An opal acrylic dome has to be held down on the plate it stands on, without any screw hole in the dome. Heights are from that plate's upper face, radii from the dome's axis.

- The dome is part of a sphere of 261.2 mm outside radius, centred 20 mm below the plate's face. It weighs about 1.5 kg.
- The plate has three M5 threads, evenly spaced on a 556 mm circle. Spacer sleeves, 40 mm long and 10 mm across, stand on them.
- Outer covers come as close as 303 mm to the axis.
- A robot may bump the dome lightly from below.
- The acrylic must not be clamped hard, or it will crack.
- One per machine, 20 a year; black, since stray light disturbs the cameras.

A sphere narrows toward the top, so a ring with the right bore traps it without touching it elsewhere. On its 40 mm spacers the ring sits 60 mm above the sphere's centre, where the dome is 508.4 mm wide. The bore is 509.5 mm. When cold, the dome can rise about 2 mm before it meets the coated ring all round, and the screws clamp the spacers, not the acrylic.

A closer bore of 508.5 mm would trap the dome too, but its 0.1 mm of play on the diameter is too little. A coat of 0.08 mm on each face takes 0.16 mm off the bore, and over this width acrylic outgrows aluminium by about 0.5 mm when both warm by 20 °C. Together they need about 0.66 mm, so the closer ring would pinch the dome. The bore of 509.5 mm has 1.1 mm.

The ring is flat, so it is laser cut from 5 mm aluminium 5052 and coated black. Its outside diameter of 580 mm leaves 13 mm to the covers and puts 9 mm of metal outside each 5.5 mm screw hole. With this bore the band is about 35 mm wide, which keeps it stiff between only three screws.

Even at 509.5 mm the bore leaves only about 0.4 mm for errors of cutting and forming, so it asks for a well-formed dome; if forming leaves it larger, the ring will sit too high on it and the bore must be opened further.

The model, in CadQuery:

```python
"""Dome ring. z = 0 is its underside, which lies 40 mm above the plate's upper face."""

import math
import cadquery as cq

CLEAR = {2: 2.4, 3: 3.4, 4: 4.5, 5: 5.5, 6: 6.6, 8: 9, 10: 11, 12: 13.5}  # ISO 273

DOME_R = 258
DOME_T = 3.2
RING_RISE = 60
RING_T = 5
RING_CIRCLE = 556
DOME_SEAT = DOME_R + DOME_T + 0.05
RING_PLAY = 1  # widens the bore for the coat, and for the acrylic, which outgrows the ring when warm

bore = 2 * math.sqrt(DOME_SEAT ** 2 - RING_RISE ** 2) + RING_PLAY

result = (
    cq.Workplane("XY")
    .circle((RING_CIRCLE + 24) / 2)
    .circle(bore / 2)
    .extrude(RING_T)
    .cut(
        cq.Workplane("XY")
        .polarArray(RING_CIRCLE / 2, 60, 360, 3)
        .circle(CLEAR[5] / 2)
        .extrude(RING_T)
    )
)
```
